- Upright post of a glass lifter: joins the hoist's hanger to a crossbeam and houses the air line.
- Datum: middle of the front face at beam height; y runs back, z up, in mm.
- Below: a plate 120 x 106, leaning back 5°, its face at y 61. Above: the hanger's base lands at z 672.
- Inside, reached from behind: air line 25 wide, 50 deep, z 217 to 504. Two M5 screws enter from the left at y 16 and 32, z 332; a 19 mm knob sits at y 46, z 378. The cock's lever swings across behind the post, at y 67 to 73.
- Front: alarm box on M4 at x ±11, z 409 and 513, its lines at z 495; 10 mm hose at z 657; 4 mm sensor lead in an 8 mm grommet at x -9, z 102.
- Left: M16 gland at y 27, z 25. Right: M16 socket at y 48, z 540; 10 mm hose out near z 210; cable clamp on M4 at y 40, z 648.
- Load: 736 N at y 201. Indoors. 150 a year.

The air line has to go in from behind, so the post is a channel with its web to the front. It is laser-cut from 3 mm S235 and folded twice, with its large openings cut in the flat. At 55 wide and 65 deep it surrounds the 50 mm deep air line and still leaves the folding punch a way out.

Slots 26 mm wide and 212 long in both sides pass the hose and let exhaust air escape. At the slots, 736 N × 180 mm = 132 N·m, which gives about 30 MPa against 235.

The legs' back edges are trimmed at 5° over the lowest 103 mm, so the leaning plate seats flat for welding. Seven 5 mm holes take push-in hose clips. Two tapped M3 holes in front take a rating plate. The oval windows near the top cut the front as well as the sides, and make the weakest section. With the post plumb, the hung load bends it as much there as lower down: 736 N × 178 mm = 131 N·m, which gives about 35 MPa against 235.

The part in FreeCAD (millimetres):

```python
"""Arm."""

import FreeCAD as App
import Part
from FreeCAD import Vector

M3_D = 3
M4_D = 4
M5_CLEAR = 5.5
M16_FINE_CLEAR = 16.4
M16_GLAND_CLEAR = 16.4
CLINCH_HOLE = 5.4
LARGE_GROMMET_D, SMALL_GROMMET_D = 14, 8
SIDES = (-1, 1)
LEAN = 5  # the cups lean back as glass stands on a rack
BEAM_Z = 460
BEAM_W = 60
ARM_Y, ARM_T, ARM_TOP = -102, 3, 672
ARM_W, ARM_DEPTH = 55, 65  # 50 x 70 would close round the brake's punch
ARM_TOE, ARM_HEEL = -44, -56
WINDOW_Z, FRONT_WINDOW, SIDE_WINDOW = 601, (64, 22), (50, 34)
SLOT_Z0, SLOT_Z1, SLOT_W = 100, 312, 26
HOSE_ENTRY_Z = 657
CLIP_HOLE = 5
HOSE_CLIPS, CABLE_CLIPS = [(52, z) for z in (625, 578, 152)], [(18, 70), (40, 365), (48, 470), (15, 385)]
CABLE_ENTRY = (27, 25)
SOCKET_AT = (48, 540)
ANCHOR_AT = (40, 648)
RATING_Z = 254
RATING_PITCH = 188
FOOT_T = 8
SADDLE_T = 3
FOOT_FACE = BEAM_W / 2 + SADDLE_T + FOOT_T
EJECTOR_H = 80
EJECTOR_Y = 46
EJECTOR_Z = 272
EJECTOR_SCREWS = [(-30, 60), (-14, 60)]
KNOB_Z = 26
KNOB_HOLE = 22
VALVE_Z = 562
REED_ENTRY_X = -9
BOX_Z = 461
BOX_SCREWS = [(x, y) for x in (-11, 11) for y in (-52, 52)]
DUCT_Y = 34
DUCT_HOLE = 16
RIGHT = Vector(1, 0, 0)
LEFT = Vector(-1, 0, 0)
BACK = Vector(0, 1, 0)
FRONT = Vector(0, -1, 0)


def bore(d, at, out):
    """A flat-ended hole through the sheet, from a point on the face that looks toward out."""
    return Part.makeCylinder(d / 2, ARM_T, Vector(*at), out * -1)


def slot(at, length, width, through):
    """An upright slot centred on a point, cut along through."""
    side = Vector(0, 0, 1).cross(through).normalize() * (width / 2)
    up = Vector(0, 0, (length - width) / 2)
    tip = Vector(0, 0, length / 2)
    a, b = at - side - up, at + side - up
    c, d = at + side + up, at - side + up
    outline = [
        Part.Arc(a, at - tip, b),
        Part.LineSegment(b, c),
        Part.Arc(c, at + tip, d),
        Part.LineSegment(d, a),
    ]
    return Part.Face(Part.Wire([e.toShape() for e in outline])).extrude(through)


def rounded_block(width, y, r):
    """A block from y to the ends of the legs, with its front upright edges rounded."""
    block = Part.makeBox(width, ARM_DEPTH - y, ARM_TOP - ARM_HEEL, Vector(-width / 2, y, ARM_HEEL))
    edges = [
        e for e in block.Edges
        if e.BoundBox.ZLength > 1 and abs(e.CenterOfMass.y - y) < 1e-3
    ]
    return block.makeFillet(r, edges)


def channel(width, t):
    """A folded U with its web's outside on y = 0; the inside radius is one thickness."""
    return rounded_block(width, 0, 2 * t).cut(rounded_block(width - 2 * t, t, t))


BEAM = App.Placement(Vector(0, 0, BEAM_Z), App.Rotation(Vector(1, 0, 0), -LEAN))
ARM = App.Placement(Vector(0, ARM_Y, BEAM_Z), App.Rotation())
RATING_SCREWS = [(0, RATING_Z + s * RATING_PITCH / 2) for s in SIDES]


def make_arm():
    arm = channel(ARM_W, ARM_T)

    # the legs end on the leaning face of the foot
    foot = Part.makeBox(2 * ARM_W, 100, 400, Vector(-ARM_W, -FOOT_FACE, -200))
    arm = arm.cut(foot.transformed((ARM.inverse() * BEAM).toMatrix()))

    across = Vector(2 * ARM_W, 0, 0)
    toe = [(0, ARM_TOE), (0, ARM_HEEL), (20, ARM_HEEL), (12, ARM_TOE), (0, ARM_TOE)]
    cuts = [
        Part.Face(Part.makePolygon([Vector(-ARM_W, y, z) for y, z in toe])).extrude(across),
        slot(Vector(-ARM_W, ARM_DEPTH / 2, WINDOW_Z), *SIDE_WINDOW, across),
        slot(Vector(-ARM_W, ARM_DEPTH / 2, (SLOT_Z0 + SLOT_Z1) / 2), SLOT_Z1 - SLOT_Z0, SLOT_W, across),
        slot(Vector(0, 0, WINDOW_Z), *FRONT_WINDOW, Vector(0, ARM_T, 0)),
        bore(DUCT_HOLE, (0, 0, BOX_Z + DUCT_Y), FRONT),
        bore(KNOB_HOLE, (-ARM_W / 2, EJECTOR_Y, EJECTOR_Z + EJECTOR_H + KNOB_Z), LEFT),
    ]
    for y, z in EJECTOR_SCREWS:
        cuts.append(bore(M5_CLEAR, (-ARM_W / 2, EJECTOR_Y + y, EJECTOR_Z + z), LEFT))
    cuts += [
        bore(LARGE_GROMMET_D, (0, 0, HOSE_ENTRY_Z), FRONT),
        bore(M16_GLAND_CLEAR, (-ARM_W / 2, *CABLE_ENTRY), LEFT),
        bore(SMALL_GROMMET_D, (REED_ENTRY_X, 0, VALVE_Z - BEAM_Z), FRONT),
        bore(M16_FINE_CLEAR, (ARM_W / 2, *SOCKET_AT), RIGHT),
        bore(M4_D, (ARM_W / 2, *ANCHOR_AT), RIGHT),
    ]
    for y, z in HOSE_CLIPS:
        cuts.append(bore(CLIP_HOLE, (-ARM_W / 2, y, z), LEFT))
    for y, z in CABLE_CLIPS:
        cuts.append(bore(CLIP_HOLE, (ARM_W / 2, y, z), RIGHT))
    for x, y in BOX_SCREWS:
        cuts.append(bore(CLINCH_HOLE, (x, ARM_T, BOX_Z + y), BACK))
    for x, z in RATING_SCREWS:
        cuts.append(bore(M3_D, (x, 0, z), FRONT))
    return arm.cut(cuts).removeSplitter()


result = make_arm()
Part.show(result)
```
